In an ROV's lower gripper, a stainless lead screw turns and this part moves along it, working both jaws through links. Take the screw's axis as x, y across the jaws and z along their pivots.

It has to:
- run on a Tr 8 × 2 screw with 265 N of thrust, and 400 N when the drive frees itself;
- travel about 10 mm in x;
- slide on two 5.95 mm stainless rods at z ±15, y 0, which take side loads of about 125 N and keep it from turning;
- hold two 4 × 18 mm grooved pins, parallel to z, at y ±8.5;
- fit between the forks of the links on those pins. Each fork is 12.4 mm wide inside and 17.6 outside, with eyes 9 mm in diameter that swing as the jaws move.

It works flooded with chlorinated water and without grease. Output is two a year.

Unlubricated running on stainless calls for an unlike metal, so the block is free-cutting brass, C360, and needs no separate nut or bushes. Its 10 mm length holds five turns of thread. Over π × 7 × 1 mm a turn that is 110 mm², so 400 N presses with under 4 MPa.

The body is 12 mm thick, which leaves 0.2 mm to each side of a fork, and 27 mm wide to hold both pins. The rods lie beyond the forks, so their 11 mm eyes stand on necks only 4.5 mm wide. This leaves 1.75 mm between a neck's flat and a link's eye, however the link swings. Fillets of 1.5 mm strengthen the necks' roots and end 0.25 mm short of the links' eyes. Fillets of 2.25 mm would reach 0.5 mm under those eyes: a centred fork would clear them by only 0.14 mm, and one that used up its 0.2 mm of side play would rub on them. The necks can spare the metal: half of 125 N, 9 mm out, bends a section of 10 × 4.5 mm with about 17 MPa.

The profile is milled from both sides and the rod holes are reamed first. A jig standing in those two holes then locates the thread and pin holes, because any error between screw and rods would make the block bind.

CAD program (OpenSCAD, mm):

```openscad
// Travelling block.

$fn = 96;

SCREW_D = 8;
BLOCK_PIN = [24, 8.5];
BLOCK = [10, 27, 12];
PIN_D = 4;
GUIDE_ROD = [6, 45];
ROD_Z = 15;
BLOCK_EYE = 11;
BLOCK_NECK = 4.5;
BLOCK_FILLET = 1.5;  // ends short of the links' eyes
eps = 1;

// The block as seen along the screw, with its eyes to the left and right.
module block_face() {
    difference() {
        offset(r = -BLOCK_FILLET) offset(delta = BLOCK_FILLET) {
            offset(r = 1) square([BLOCK[2] - 2, BLOCK[1] - 2], center = true);
            square([2 * ROD_Z, BLOCK_NECK], center = true);
            for (s = [-1, 1])
                translate([s * ROD_Z, 0]) circle(d = BLOCK_EYE);
        }
        for (s = [-1, 1])
            translate([s * ROD_Z, 0]) circle(d = GUIDE_ROD[0]);
    }
}

module block_pin_holes() {
    for (s = [-1, 1])
        translate([0, s * BLOCK_PIN[1], 0])
            cylinder(d = PIN_D, h = BLOCK[2] + 2 * eps, center = true);
}

module block_thread() {
    // Tr 8 x 2, ISO 2904, 7H
    rotate([0, 90, 0])
        cylinder(d = SCREW_D, h = BLOCK[0] + 2 * eps, center = true);
}

difference() {
    rotate([0, -90, 0])
        linear_extrude(height = BLOCK[0], center = true) block_face();
    block_thread();
    block_pin_holes();
}
```
